A three-coil motor rotor has a core of 30 sheets, 15 mm long in all, and this is the sheet at its front end, on which a moulded insulator must lie flat. Measured from the axis, the shaft's knurl is 2.10 mm in diameter; the sheet behind has three round pegs, 1 mm across and 0.25 mm high, at 7 mm radius and 120° spacing, in line with the coils' middles; the coils of 0.112 mm wire fill radii 3 to 6.6 mm; and the magnets around have a 17.8 mm bore. Each coil's iron carries an estimated 75 µWb, reversing as the rotor turns at up to 6,000 rpm, and the stack must hold together before it reaches the shaft; 200,000 such sheets a year.

The flux reverses, so the sheet is 0.5 mm electrical steel, which keeps eddy currents low. It is punched to size.

At 17.1 mm across it leaves an air gap of 0.35 mm. Three teeth, 2.6 mm wide, carry the coils; over the 15 mm core the flux density is 75 µWb / (2.6 × 15 mm²) = 1.9 T, already near saturation, so they can't be slimmer. The teeth end in pole shoes from 7.4 mm radius outward, with 1.6 mm mouths between them for the wire. The slots' corners are rounded by 0.4 mm.

The yoke round the shaft has a 2.6 mm radius. The 2.05 mm bore is 0.05 mm tight on the knurl.

Three 1 mm holes at 7 mm radius take the next sheet's pegs. They go right through and this sheet has no pegs of its own, so its outer face is flat for the insulator, and the stack parts here from the next one in the die.

The part in CadQuery (millimetres):

```python
"""End lamination. Its pegs are punched right out, which parts one stack from the next."""

import cadquery as cq

CORE_BORE = 2.05
CORE_D = 17.1
LAMINATION_T = 0.5
SLOTS = 3
YOKE_R, TOOTH_W, SHOE_R, SLOT_MOUTH, SLOT_CORNER_R = 2.6, 2.6, 7.4, 1.6, 0.4
PEG_D = 1
PEG_R = 7


def core_outline(d, tooth_w, yoke_r, shoe_r):
    """Three teeth with their pole shoes; one tooth lies on +x."""
    slots = cq.Workplane("XY").circle(shoe_r).circle(yoke_r).extrude(LAMINATION_T)
    tooth = cq.Workplane("XY").box(d, tooth_w, LAMINATION_T, centered=(False, True, False))
    for i in range(SLOTS):
        slots = slots.cut(tooth.rotate((0, 0, 0), (0, 0, 1), i * 360 / SLOTS))
    slots = slots.edges("|Z").fillet(SLOT_CORNER_R)

    mouths = (
        cq.Workplane("XY")
        .polarArray(d / 2, 180 / SLOTS, 360, SLOTS)
        .rect(d / 3, SLOT_MOUTH)
        .extrude(LAMINATION_T)
    )
    return cq.Workplane("XY").circle(d / 2).extrude(LAMINATION_T).cut(slots).cut(mouths)


result = (
    core_outline(CORE_D, TOOTH_W, YOKE_R, SHOE_R)
    .faces(">Z")
    .workplane(origin=(0, 0, 0))
    .hole(CORE_BORE)
    .faces(">Z")
    .workplane(origin=(0, 0, 0))
    .polarArray(PEG_R, 0, 360, SLOTS)
    .circle(PEG_D / 2)
    .cutThruAll()
)
```
